We need the outer side piece of a trailer's soft hood, 40 a year, left and right alike. It joins the hood's shoulder to the side panel sewn behind it, and reinforces that panel.

Coordinates are x forward from the axle and z above the road, in mm. The outer edge is sewn to the hood's shoulder along (-283, 397), (-312, 524, radius 53), (-272, 604, r 177), (-224, 1022, r 103), (115, 978, r 103), (333, 915, r 103), (644, 284, r 23), (639, 249). The hood ends on the straight line between the first and last points.

The panel behind has two windows. The rear one spans x -163 to -30 and z 624 to 882. The front one spans x -80 to 438 and z 484 to 928. A web of cloth about 60 mm wide slants between them, from about (0, 640) up to (-100, 910). Cover no more than 15 mm of a window's edge. Studs with 4 mm posts join both layers at (-170, 503) and (505, 397). It lives in sun and rain.

Only the outer edge and the studs are fixed; the inner edge is free as long as the windows stay open. I cut the piece flat from the hood's 1 mm fabric, so it sews and weathers like its neighbours, and one cut file serves both sides.

It becomes a frame that follows the outer seam over the back, roof and front, mostly 65 to 100 mm wide when sewn. The narrow web between the windows is the weak place of the panel behind. A slanting strip, 60 mm wide, runs down from the roof and doubles it.

The strip ends in a round patch of 52 mm radius at (20, 599), which spreads its pull into the panel instead of ending at a corner. The patch covers about 12 mm of the front window's edge. Two 4 mm holes take the stud posts.

An outer edge cut right on the seam line would leave no cloth to stitch through. I therefore cut it 10 mm outside that line. This allowance is turned in behind the seam, and notched at the bends so that it lies flat. The shoulder's cloth needs the same 10 mm beyond the seam, which I ask of its designer.

The part in CadQuery (millimetres):

```python
"""Cheek. The hood's side, with the slanting strip and its round patch. Drawn flat, with its seam allowance: X points forward, Y is the height above the road (the brief's z), and Z runs through the cloth."""

import math
import cadquery as cq

CLOTH = 1
HOOD_BEND = 130
HOOD = [(-312, 402), (-340, 527, 80), (-298, 612, 150), (-248, 1052, HOOD_BEND), (120, 1004, HOOD_BEND), (352, 938, HOOD_BEND), (672, 288, 50), (665, 245)]
HOOD_HALF = 254
RIDGE_R = 38
CHEEK_Y = 290
CHEEK_INSET = CLOTH + RIDGE_R - math.sqrt(RIDGE_R**2 - (CHEEK_Y - HOOD_HALF) ** 2)
REAR_EDGE = [(-144, 442, 6), (-135, 520, 90), (-180, 670, 250), (-179, 830, 200), (-146, 905)]  # of the hood's side opening
FRONT_EDGE = [(-78, 940), (60, 917, 400), (246, 868, 80), (449, 508, 90), (453, 369, 8), (548, 303, 200), (615, 266, 60)]
PATCH_AT, PATCH_R = (20, 599), 52
STRIP_REAR, STRIP_FRONT = [(-25, 630), (-120, 880)], [(31, 652), (-106, 992)]  # edges of the slanting strip
PRESS_STUDS = [(-170, 503), (505, 397)]
BUTTON_PIN = 4
SEAM_ALLOWANCE = 10  # outside the seam with the shoulder; turned in behind it


def radius(corner):
    return corner[2] if len(corner) > 2 else 0


def outline(corners):
    """A closed wire of lines and tangent arcs from its corners (u, v, radius); the first corner is sharp."""
    points = [cq.Vector(c[0], c[1]) for c in corners]
    here = points[0]
    wire = cq.Workplane("XY").moveTo(here.x, here.y)
    for a, b, c, corner in zip(points, points[1:], [*points[2:], points[0]], corners[1:]):
        r = radius(corner)
        u, v = (b - a).normalized(), (c - b).normalized()
        angle = math.acos(max(-1, min(1, u.dot(v))))
        reach = r * math.tan(angle / 2)
        start, end = b - u * reach, b + v * reach
        if (start - here).Length > 1e-6:
            wire = wire.lineTo(start.x, start.y)
        if (end - start).Length > 1e-6:
            middle = b + (v - u).normalized() * (r * (1 / math.cos(angle / 2) - 1))
            wire = wire.threePointArc((middle.x, middle.y), (end.x, end.y))
        here = end
    return wire.close()


def shifted(corners, by):
    """The same corners, moved sideways to the left of their direction."""
    points, out = [cq.Vector(c[0], c[1]) for c in corners], []
    for k, p in enumerate(points):
        u = (p - points[k - 1]).normalized() if k else (points[1] - p).normalized()
        v = (points[k + 1] - p).normalized() if k < len(points) - 1 else u
        q = p + cq.Vector(-u.y - v.y, u.x + v.x) * (by / (1 + u.dot(v)))
        r = radius(corners[k])
        out.append((q.x, q.y, max(r - math.copysign(1, u.cross(v).z) * by, 0) if r else 0))
    return out


def crossing(a, b, c, d):
    """Where the line from a to b meets that from c to d."""
    u, v, w = cq.Vector(b[0] - a[0], b[1] - a[1]), cq.Vector(d[0] - c[0], d[1] - c[1]), cq.Vector(c[0] - a[0], c[1] - a[1])
    t = w.cross(v).z / u.cross(v).z
    return a[0] + t * u.x, a[1] + t * u.y


def hood_line(inset):
    """The hood's outline further in, from hem to hem."""
    line = shifted(HOOD, -inset)
    return [crossing(*line[:2], HOOD[0], HOOD[-1]), *line[1:-1], crossing(*line[-2:], HOOD[0], HOOD[-1])]


CHEEK_LINE = hood_line(CHEEK_INSET)  # the seam with the shoulder
CUT_LINE = hood_line(CHEEK_INSET - SEAM_ALLOWANCE)
FRONT_HEM = [*FRONT_EDGE, (CHEEK_LINE[-1][0] - 4, CHEEK_LINE[-1][1])]

cheek = outline([*CUT_LINE, CHEEK_LINE[-1], *FRONT_HEM[::-1], STRIP_FRONT[0], PATCH_AT, *STRIP_REAR, *REAR_EDGE[::-1], CHEEK_LINE[0]]).extrude(CLOTH)
patch = cq.Workplane("XY").center(*PATCH_AT).circle(PATCH_R).extrude(CLOTH)
stud_holes = cq.Workplane("XY").pushPoints(PRESS_STUDS).circle(BUTTON_PIN / 2).extrude(CLOTH)

result = cheek.union(patch).cut(stud_holes)
```
